- Closes the rear of a drone's equipment bay and ties floor, ribs and wing together.
- Datum: centreline and chord plane; sizes in mm.
- Side ribs start 112 each side. Each has a slot 3.2 wide and 10.2 high, centred 7 up.
- The floor, from 3 to 6 below the datum, ends in two tabs 20 wide and 3 long, centred 24 each side.
- A foam wing core is glued behind. Two air channels in its underside, 9 wide, arrive 62 each side and must stay open.
- A 3 thick shelf, from 22 to 25 up, butts against the rear face.
- Wing skins lie about 20 above and 12 below.
- Uprights at 70.5 and 83.5 each side press on the front face: 30 N a side at launch, from a 600 g battery at 50 m/s².
- Under a cover, but damp. 300 a year.

The piece is flat and mostly a matter of matching slots, so it is laser-cut from 3 mm plywood and varnished against damp.

Tabs 10 high reach 3 mm into the rib slots. Two windows of 20.2 × 3.2 take the floor's tabs with 0.1 mm of play all round, so the frame locates itself while the glue sets.

The plate runs from 11.5 below to 19.5 above the datum, within the wing's thickness. Between 56 mm each side it rises to 24, which gives the shelf's edge a gluing face 2 mm high. Two notches, 9 wide and open at the bottom, continue the core's air channels. They stop 2 mm below the floor's underside.

The batteries' push arrives within 42 mm of the ribs, but the ribs alone would not hold the plate straight: with 15 N at each upright it would bow by about 9 mm in the middle of its 224 mm span (E = 10 GPa). The foam core glued behind carries the push instead. Spread over 9 × 22 mm behind each upright, 15 N is 0.08 MPa, which rigid foam bears. So the glue must leave no gap between plate and core behind the uprights.

The part in build123d (millimetres):

```python
"""Rear former, drawn flat: x runs across from the centreline, y up from the chord plane and z forward from the rear face."""

from build123d import *

HANDS = (1, -1)  # left wing, right wing
PLY = 3
PLAY = 0.2
BAY_X = 112
CENTRE_VENT = 62
LEAD_WAY = 9
TRAY_TOP = -3
TRAY_UNDER = TRAY_TOP - PLY
TAB_LONG = 20
REAR_TAB_X = 24
DECK_Z = 22


def both_sides(half):
    """A closed outline from its half at +x."""
    return [*half, *((-x, y) for x, y in reversed(half) if x)]


def mirrored(*points):
    return [(hand * x, y) for x, y in points for hand in HANDS]


def between(xs, ys, r=0):
    """A rectangle from its limits, added to no sketch."""
    face = Face.make_rect(abs(xs[1] - xs[0]), abs(ys[1] - ys[0])).translate((sum(xs) / 2, sum(ys) / 2))
    return face.fillet_2d(r, face.vertices()) if r else face


def handed(shape, hand):
    return shape if hand > 0 else shape.mirror(Plane.YZ)


with BuildPart() as piece:
    with BuildSketch():
        Polygon(*both_sides([(BAY_X, -11.5), (BAY_X, 19.5), (60, 19.5), (56, DECK_Z + PLY - 1)]), align=None)
        with Locations((0, 7)):
            Rectangle(2 * (BAY_X + PLY), 10)
        with Locations(*mirrored((REAR_TAB_X, TRAY_TOP - PLY / 2))):
            Rectangle(TAB_LONG + PLAY, PLY + PLAY, mode=Mode.SUBTRACT)
        for hand in HANDS:  # the centre core's vents
            add(handed(between((CENTRE_VENT - LEAD_WAY / 2, CENTRE_VENT + LEAD_WAY / 2), (-20, TRAY_UNDER - 2), 2), hand), mode=Mode.SUBTRACT)
    extrude(amount=PLY)

result = piece.part
```
